The engraver's vertical screw needs its nut held on top of the carriage. From the screw's axis, y back: the seat is the top edge of a block plate, y 6 to 20, with M5 threads at x ±35, y 13. A channel down its front, 30 wide and back to y 15, lets the nut and the screw pass. Another plate behind it, y 20 to 32, ends 0.5 lower and must not carry you.

The nut hangs down through you. Its body is 28, its flange 48 with 40 flats front and rear, and six M5 screws sit on a 38 circle at 0, ±45, ±135 and 180 degrees. In front, the moving slide's face is at y −21, and its rails fill x 26.5 to 41.5 on both sides as far back as y −7. A sensor in that face must see your front from 1 mm. Grease nipples beside you reach y 4. An upright stop bolt, M4, belongs at y 26.5. Thrust peaks at 1,425 N. 100 a year; screws are reached from above.

The rails leave 53 mm between them, so the front part is 50 wide and reaches y −20, 1 mm from the slide, where the sensor sees it. Behind y 6 it widens to 84 to reach its two screws, and so stays clear of rails and nipples.

The nut pulls ahead of the seat. At an upward peak the housing tips about the seat's rear edge: 1,425 × 20 ÷ 7 = 4.1 kN, or 2 kN for each M5 screw. It is worst when the slide is driven down onto the stop bolt and the motor stalls, as the bolt is then pushed down behind that edge while the nut pulls up ahead of it: 1,425 × 26.5 ÷ 7 = 5.4 kN, or 2.7 kN for each screw, which they can hold. When the nut pushes down instead, the housing tips about the seat's front edge, and it is far less: 1,425 × 6 ÷ 7 = 1.2 kN. The block is 20 thick, so the nut's screws get 10 mm of thread and the heads of the two seat screws can be sunk from above.

It is milled from 6061 bar in two clampings, with the nut's seat bored. The bore is 28.4, to set the nut true to its screw. The rear runs back to y 32, over the lower plate without touching it, and gives the stop bolt its thread.

CAD program (build123d, mm):

```python
"""Z nut housing."""

import math
from typing import NamedTuple
from build123d import *

PITCH = {3: 0.5, 4: 0.7, 5: 0.8, 6: 1, 8: 1.25}
CLEARANCE = {3: 3.4, 4: 4.5, 5: 5.5, 6: 6.6, 8: 9}
COUNTERBORE = {3: (6, 3.2), 4: (8, 4.5), 5: (9.5, 5.5), 6: (11, 6.5)}
COUNTERSINK = 2.24  # times the screw's diameter, ISO 10642
LEAD_IN = 0.5
SEAT_DEPTH = 1
BLOCK_H = 28
GUIDE_H = BLOCK_H - 2 * SEAT_DEPTH  # between the faces of the two pieces that a guide joins
NUT_D = 28
FLANGE_FLATS = 40
NUT_CIRCLE = 38
BRIDGE_Y = 415
CARRIAGE_T = 12
BLOCK_PLATE_T = 15
CARRIAGE_Y = BRIDGE_Y - GUIDE_H
BLOCK_PLATE_Y = CARRIAGE_Y - CARRIAGE_T
SLIDE_BACK = BLOCK_PLATE_Y - BLOCK_PLATE_T - GUIDE_H
Z_SCREW_Y = SLIDE_BACK + FLANGE_FLATS / 2 + 1
Z_HOUSING_T = 20


class Holes(NamedTuple):
    """Like holes in one face: the way that face looks ("+Z"), its level, the spots in the two other coordinates, and the depth.
    kind: tapped (blind), threaded (through), clear, counterbored or countersunk for a screw of that size; drilled, reamed (through) or dowel (reamed, blind) to that diameter."""
    kind: str
    size: float
    face: str
    level: float
    spots: list
    depth: float
    sunk: float = 0  # a counterbore's depth, where it isn't the usual one

    def counterbore(self):
        diameter, depth = COUNTERBORE[self.size]
        return diameter, self.sunk or depth

    def outward(self):
        return Vector(*[int(self.face[0] + "1") * (axis == self.face[1]) for axis in "XYZ"])

    def points(self):
        k = "XYZ".index(self.face[1])
        return [Vector(*spot[:k], self.level, *spot[k:]) for spot in self.spots]

    def mouths(self):
        return [Plane(origin=point, z_dir=self.outward()).location for point in self.points()]

    def drilled_depth(self):
        return self.depth + 2 * PITCH[self.size]


def drill(table):
    """Cuts a table of holes into the part that is being built."""
    for row in table.values():
        with Locations(*row.mouths()):
            if row.kind == "counterbored":
                CounterBoreHole(CLEARANCE[row.size] / 2, row.counterbore()[0] / 2, row.counterbore()[1], row.depth)
            elif row.kind == "countersunk":
                CounterSinkHole(CLEARANCE[row.size] / 2, COUNTERSINK * row.size / 2, row.depth, 90)
            else:
                Hole((CLEARANCE[row.size] if row.kind == "clear" else row.size) / 2, row.depth)
            if row.kind == "tapped":
                Hole((row.size - PITCH[row.size]) / 2, row.drilled_depth())


def grid(across, along):
    return [(u, v) for u in across for v in along]


def pair(half, about=0):
    return (about - half, about + half)


def mirrored(half):
    """A whole outline from the corners of its right half."""
    return half + [(-u, v, radius) for u, v, radius in reversed(half)]


def outline(corners):
    """A sketch from corners (u, v, radius), given anticlockwise."""
    with BuildSketch() as sketch:
        Polygon(*[corner[:2] for corner in corners], align=None)
        for u, v, radius in corners:
            if radius:
                fillet(sketch.vertices().sort_by_distance((u, v, 0))[0], radius)
    return sketch.sketch


def turned(points):
    """A half section (radius, z) to revolve about z."""
    with BuildSketch(Plane.XZ) as sketch:
        Polygon(*points, align=None)
    return sketch.sketch


def bore_through(diameter, thickness):
    """A seat through a plate that lies under z = 0, with a lead-in at both ends."""
    r = diameter / 2
    revolve(turned([(0, -thickness), (r + LEAD_IN, -thickness), (r, LEAD_IN - thickness), (r, -LEAD_IN), (r + LEAD_IN, 0), (0, 0)]), Axis.Z, mode=Mode.SUBTRACT)


Z_HOUSING_SCREWS_X = 35
BLOCK_PLATE_MID = (BLOCK_PLATE_T - SEAT_DEPTH) / 2
Z_HOUSING_SCREWS = grid(pair(Z_HOUSING_SCREWS_X), [BLOCK_PLATE_Y - BLOCK_PLATE_MID - Z_SCREW_Y])
NUT_SCREWS = [(NUT_CIRCLE / 2 * math.cos(math.radians(a)), NUT_CIRCLE / 2 * math.sin(math.radians(a))) for a in (-45, 0, 45, 135, 180, 225)]
NUT_BORE = NUT_D + 0.4  # room to set the nut true to its screw before it is tightened
Z_NUT_HOUSING = mirrored([(25, -FLANGE_FLATS / 2, 2), (25, 6, 5), (42, 6, 2), (42, CARRIAGE_Y - Z_SCREW_Y, 2)])
Z_NUT_HOLES = {
    "nut": Holes("threaded", 5, "+Z", 0, NUT_SCREWS, Z_HOUSING_T),
    "buffers": Holes("tapped", 4, "+Z", 0, [(0, 26.5)], 8),
    "carriage": Holes("counterbored", 5, "+Z", 0, Z_HOUSING_SCREWS, Z_HOUSING_T),
}
corners = Z_NUT_HOUSING
thickness = Z_HOUSING_T
bore = NUT_BORE
table = Z_NUT_HOLES
step = None

with BuildPart() as part:
    extrude(outline(corners), -thickness)
    bore_through(bore, thickness)
    if step:
        r, depth = step[0] / 2, step[1]
        revolve(turned([(0, -depth), (r, -depth), (r, -LEAD_IN), (r + LEAD_IN, 0), (0, 0)]), Axis.Z, mode=Mode.SUBTRACT)
    drill(table)

result = part.part
```
